- Joins rotor and propeller in a direct-drive underwater thruster.
- Positions run from the inner face of the nose bearing toward the propeller.
- Bearings 607, bore 7 mm: nose 0 to 6 mm, tail -119 to -113 mm. Each is pressed on from its own end.
- Rotor: bore 9.04 mm, bonded on from -90 to -50 mm.
- Two rubber lip seals for a 6 mm shaft, from 9.5 to 23.5 mm, with silt outside.
- Propeller: hub from 32 to 54 mm, bore 6.3 mm, driven by a Ø2 × 12 cross pin at 34 mm and held by an M5 locknut 6.2 mm high.
- Torque 0.22 N m, 0.37 at peak, at 2700 rpm. Axial load 70 N.
- Quantity: 600 a year.

The propeller's end of this shaft lives in seawater, so it is turned from bright 316 bar. Plain 316 would wear under gritty seal lips; the seal track is therefore hard-chromed, and track and journals are ground.

The diameters step down toward the propeller: 9 mm under the rotor, 7 at the bearings, 6 at the seals and 5 at the thread. The nose bearing thus slides over the seal track without touching it and stops on the 9 mm shoulder. The tail bearing has a shoulder of its own.

Strength is no problem. At peak, 16 × 370 / (π × 6³) = 9 MPa of shear in the plain 6 mm section, and a few times that at the pin hole.

The pin hole's mouths are countersunk to 2.8 mm, so that the seals' lips pass them unharmed when fitted. A Ø3.8 relief ends the M5 thread, which starts 1 mm inside the hub so that the nut can tighten on it.

The model, in OpenSCAD:

```openscad
// Propeller shaft. z runs toward the propeller from the thruster's tail face; the brief's zero, the nose bearing's inner face, is at z = 136.

$fn = 96;
eps = 0.01;

BEARING_607 = [7, 10.8, 19, 6];
PUSH_LENGTH = 17;
CAN_Z = [6, 120];
TAIL_END = CAN_Z[0] + PUSH_LENGTH;
NOSE_BEARING_Z = 136;
TAIL_BEARING_Z = TAIL_END - BEARING_607[3];
LIP_SEAL = [6, 16, 7];  // two in a row with grease between them: the outer one keeps the sand from the inner one
NOSE_SHOULDER = NOSE_BEARING_Z + BEARING_607[3];
SHAFT_D = 9;
JOURNAL = BEARING_607[0];
SHAFT_END = 198;
SHAFT_THREAD_Z = 189;
PIN_Z = 170;
DRIVE_PIN = [2, 12];
PIN_SINK = 2.8;
TRACK_D = LIP_SEAL[0];  // hard-chromed for the seals, and thinner than the journal, so the bearing passes it untouched
TRACK_Z = NOSE_SHOULDER + 1;
SHAFT_SHOULDER = TAIL_BEARING_Z + BEARING_607[3];
SHAFT_OUTSIDE = [
    [0, TAIL_BEARING_Z], [JOURNAL, TAIL_BEARING_Z, 0.4],
    [JOURNAL, SHAFT_SHOULDER], [SHAFT_D, SHAFT_SHOULDER, 0.2],
    [SHAFT_D, NOSE_BEARING_Z, 0.2], [JOURNAL, NOSE_BEARING_Z],
    [JOURNAL, TRACK_Z - 0.5], [TRACK_D, TRACK_Z],
    [TRACK_D, SHAFT_THREAD_Z - 3.5], [5, SHAFT_THREAD_Z - 2],
    [5, SHAFT_END, 0.6], [0, SHAFT_END]
];
SHAFT_GROOVES = [[3.8, SHAFT_THREAD_Z - 2, SHAFT_THREAD_Z]];

// The points [radius, z] of a turned profile [diameter, z], with each corner [diameter, z, chamfer] broken.
function chamfered(profile) = [
    for (k = [0 : len(profile) - 1])
        let (p = profile[k], corner = [p[0] / 2, p[1]])
        each len(p) == 3
            ? [for (n = [k - 1, k + 1])
                let (side = [profile[n][0] / 2, profile[n][1]] - corner)
                corner + side * p[2] / norm(side)]
            : [corner]
];

// The section of a plain ring or groove.
module band(d0, d1, z0, z1) {
    translate([d0 / 2, z0])
        square([(d1 - d0) / 2, z1 - z0]);
}

// Revolves the profile, less its outside grooves [root diameter, from, to].
module turned(outside, grooves = []) {
    rotate_extrude()
        difference() {
            polygon(chamfered(outside));
            for (g = grooves)
                band(g[0], 2 * g[0], g[1], g[2]);
        }
}

// The drive pin's cross hole, countersunk at both ends.
module pin_hole() {
    rotate([0, 90, 0])
        cylinder(d = DRIVE_PIN[0], h = TRACK_D + 2 * eps, center = true);
    for (s = [1, -1])
        rotate([0, s * 90, 0])
            translate([0, 0, TRACK_D / 2 - PIN_SINK / 2])
                cylinder(r1 = 0, r2 = PIN_SINK / 2 + eps, h = PIN_SINK / 2 + eps);
}

difference() {
    turned(SHAFT_OUTSIDE, SHAFT_GROOVES);
    translate([0, 0, PIN_Z])  // sunk, so that the seals' lips pass it unharmed
        pin_hole();
}
```
